On each of a combat robot's four wheels, something must stop the tyre from walking off the hub's outer end, and come off for a tyre change. Distances are from the tyre's outer face.

- Hub: a nose 14 across stands 2 proud on the axis and must stay open. Pilot holes of 2 mm for 2.5 mm thread-forming screws lie 15 from the axis at 120 degrees.
- Rim: 32 across, with three lobes that reach 19 from the axis.
- Tyre: 48 across; it can squash by 2 on landing.
- The chassis wall is 5 away, and the edges of the wheel's openings in floor and lid only 3.5. Nothing may rub on them.
- 12 a year.

A flat ring is enough. It is 2 mm thick, level with the hub's nose, and stays 3 mm from the wall and 1.5 mm from the edges of floor and lid. The three screws are countersunk, so their heads add nothing to that.

At 39 mm across it covers the lobes and holds 3.5 mm of rubber between them. Its edge is 4.5 mm inside the tread, so it stays off the floor when the tyre squashes.

The 14.3 mm bore centres it on the nose, with a small lead-in at the back. We sinter it in nylon, countersinks up: it is light, and needs no tool for a dozen a year.

CAD program (FreeCAD, mm):

```python
"""Hub cap."""

import math
import FreeCAD as App
import Part
from FreeCAD import Vector

CLEAR = {2: 2.4, 2.5: 2.9, 3: 3.4, 4: 4.5}  # clearance holes
SINK = {2.5: 5, 3: 6.72, 4: 8.96}  # 90 degree heads, ISO 10642
LEAD_IN = 0.4
CAP_D, CAP_T = 39, 2
LOBES = 3
HUB_NOSE_D = 14
CAP_SCREW_D = 2.5
CAP_SCREW_R = 15
UP = Vector(0, 0, 1)
DOWN = Vector(0, 0, -1)


def polar(r, degrees):
    return (r * math.cos(math.radians(degrees)), r * math.sin(math.radians(degrees)))


def bores(shape, places, direction, d, depth, lead_in=0):
    """Flat-bottomed holes that go in along the direction from their places."""
    for place in places:
        shape = shape.cut(Part.makeCylinder(d / 2, depth, place, direction))
        if lead_in:
            shape = shape.cut(Part.makeCone(d / 2 + lead_in, d / 2, lead_in, place, direction))
    return shape


def countersinks(shape, places, thread, depth):
    return bores(shape, places, DOWN, CLEAR[thread], depth, (SINK[thread] - CLEAR[thread]) / 2)


CAP_SCREWS = [polar(CAP_SCREW_R, 90 + 360 / LOBES * k) for k in range(LOBES)]

cap = Part.makeCylinder(CAP_D / 2, CAP_T)
cap = bores(cap, [Vector(0, 0, 0)], UP, HUB_NOSE_D + 0.3, CAP_T, LEAD_IN)
cap = countersinks(cap, [Vector(x, y, CAP_T) for x, y in CAP_SCREWS], CAP_SCREW_D, CAP_T)

result = cap
Part.show(result)
```
